The left spray arm swivels on a shaft that comes up through this lid. Zero is the swivel axis at the servo housing's top face; x points to the robot's middle, y forward. The arm rests toward −x.

- Housing: 32 × 49 mm, from y −15.5 to 33.5, 2.9 mm screws at x ±12.5, y −12 and 29.5. Its lead chamber spans y 24 to 31.
- Shaft: 6803 bearing (26 × 5) from z 0; a 15 mm shoulder up to z 6.8, which the lid must keep from rising; 8 mm stem above, with an 8 × 12 × 3 seal.
- A 23 mm ring magnet with a 15 mm bore turns from z 5.8 to 8.3. A sensor, 8 × 6 × 3 mm, must sit 0.6 mm ahead of its rim, wired to the chamber.
- The arm's foot is a 12 mm round from z 11.5. Under the arm it has an 85° sector out to radius 13, which hangs down to z 10.5 outside radius 8.5 and starts at z 11.5 inside it. The arm must stop 95° either way, at up to 3 N m.

Spray falls on it. 30 a year.

Thirty a year with pockets inside pockets suits sintered PA12. The bearing and seal seats are bored afterwards, the bearing's 0.06 mm under size for a press.

The lid is 10 mm thick and has the housing's outline. The bearing sits at the bottom with 3 mm of wall beside it, and a 23.8 mm room above it lets the magnet turn. A ring hangs from the room's roof into the magnet's bore and ends 0.3 mm above the shaft's shoulder, so the shaft cannot lift.

The sensor comes up from the chamber side through a window and moves back over the bearing's seat. A small ledge behind it sets the 0.6 mm gap.

The seal stands in a boss 1 mm above the lid, so water runs away from the stem.

For the stop, a sector of 85° stands toward the robot's middle, opposite the resting arm. Two sectors of 85° meet after 180 − 85 = 95° either way. At a radius of about 10 mm, 3 N m is 300 N on some 20 mm², 15 MPa.

The model, in build123d:

```python
"""Left servo lid."""

from build123d import *

CUT = Mode.SUBTRACT
lead_in = 0.5
print_play = 0.4
clear = {2: 2.4, 3: 3.4, 4: 4.5, 5: 5.5, 8: 8.4}  # clearance holes
swivel_bearing = (17, 26, 5)  # 6803 in stainless
rod_edge = 0.3
sensor_w = 8
sensor_l = 6
sensor_h = 3
block_w, block_l, block_y, block_z, block_h, block_lid_t = 32, 49, 6.5, 390.5, 24.5, 10
block_joint = block_z + block_h
swivel_top = block_joint + swivel_bearing[2]
block_screws = [(x, y) for x in (-12.5, 12.5) for y in (-14.5, 27)]
swivel_y = -2.5
swivel_stop = 95
lug_rs = (6.5, 13)
stop_lug_h = 4
lug_angle = 180 - swivel_stop
swivel_seal, seal_boss_d, seal_boss_h, seal_shoulder_d = (8, 12, 3), 16, 1, 10.2  # bore, outside, width: it stands proud of the lid, under the arm's foot
servo_l = 30
servo_rear = -6
servo_front = swivel_y + servo_rear + servo_l
chamber_l = 7
chamber_y = servo_front + (print_play + chamber_l) / 2
arm_magnet_d, arm_magnet_bore, arm_magnet_t, magnet_room_d = 23, 15, 2.5, 23.8  # it lies on the shaft's flange, off the bearing's steel
arm_sensor_gap, arm_sensor_ledge, arm_sensor_glue, seat_wall = 0.6, 0.5, 0.15, 1.5  # the sensor reaches over the bearing's seat, glued to a ledge that sets its gap
arm_sensor_y = swivel_y + (arm_magnet_d + sensor_l) / 2 + arm_sensor_gap
seat_press = 0.06  # of a bearing or stem in bored nylon
collar_t = 1.8
collar_play, collar_flange_t = 0.3, 0.8
magnet_room_top = swivel_top + collar_flange_t + arm_magnet_t + collar_play


def cyl(d, z0, z1, mode=Mode.ADD):
    with Locations((0, 0, (z0 + z1) / 2)):
        Cylinder(d / 2, abs(z1 - z0), mode=mode)


def cone(d0, d1, z0, z1, mode=Mode.ADD):
    with Locations((0, 0, (z0 + z1) / 2)):
        Cone(d0 / 2, d1 / 2, z1 - z0, mode=mode)


def block(xs, ys, zs, mode=Mode.ADD):
    with Locations(tuple((a + b) / 2 for a, b in (xs, ys, zs))):
        Box(*(abs(b - a) for a, b in (xs, ys, zs)), mode=mode)


def about(size, middle=0):
    return middle - size / 2, middle + size / 2


def mouth(d, z, way, size=lead_in):
    """The lead-in of a hole that opens upward (way 1) or downward (way -1) at z."""
    cone(*(d, d + 2 * size)[::way], *sorted((z, z - way * size)), CUT)


def rounded(w, l, r, z, y=0):
    with BuildSketch(Plane.XY.offset(z)) as outline:
        with Locations((0, y)):
            RectangleRounded(w, l, r)
    return outline.sketch


def polygon(plane, points):
    with BuildSketch(plane) as outline:
        Polygon(*points, align=None)
    return outline.sketch


def sector(points, angle, middle=0):
    """Turns a section of (r, z) through angle, centred on the direction middle, about the z axis."""
    revolve(polygon(Plane.XZ.rotated((0, 0, middle - angle / 2)), points), Axis.Z, angle)


lid_top = block_lid_t + seal_boss_h


def make_servo_lid():
    """The right one, with its origin on the swivel's axis. The stop's lug stands on the inner side."""
    _, outside, width = swivel_bearing
    room, (inner, outer) = magnet_room_top - block_joint, lug_rs
    sensor_xs, ledge_y, ledge = about(sensor_w + print_play), arm_sensor_y + sensor_l / 2 + arm_sensor_glue - swivel_y, room - arm_sensor_ledge
    with BuildPart() as lid:
        extrude(rounded(block_w, block_l, 1.5, 0, block_y - swivel_y), block_lid_t)
        chamfer(lid.edges().group_by(Axis.Z)[-1], lead_in)
        cyl(seal_boss_d, block_lid_t, lid_top)
        sector([(inner, block_lid_t), (outer, block_lid_t), (outer, block_lid_t + stop_lug_h), (inner, block_lid_t + stop_lug_h)], lug_angle, 180)
        cyl(outside - seat_press, 0, width, CUT)
        mouth(outside, 0, -1, rod_edge)
        cyl(magnet_room_d, width, room, CUT)
        cyl(arm_magnet_bore - 2 * print_play, width + collar_t + collar_play, room)
        cyl(seal_shoulder_d, 0, lid_top, CUT)
        cyl(swivel_seal[1], lid_top - swivel_seal[2], lid_top, CUT)
        mouth(swivel_seal[1], lid_top, 1, rod_edge)
        block(sensor_xs, (arm_magnet_bore / 2, ledge_y), (ledge - sensor_h - print_play, room), CUT)  # for the arm's sensor
        block(sensor_xs, (outside / 2 + seat_wall, chamber_y + chamber_l / 2 - swivel_y), (0, ledge), CUT)  # its way in, and its lead's way out
        with Locations([(x, y - swivel_y) for x, y in block_screws]):
            cyl(clear[3], 0, block_lid_t, CUT)
    return lid.part


with BuildPart() as lid:
    add(mirror(make_servo_lid(), Plane.YZ, mode=Mode.PRIVATE))

result = lid.part
```
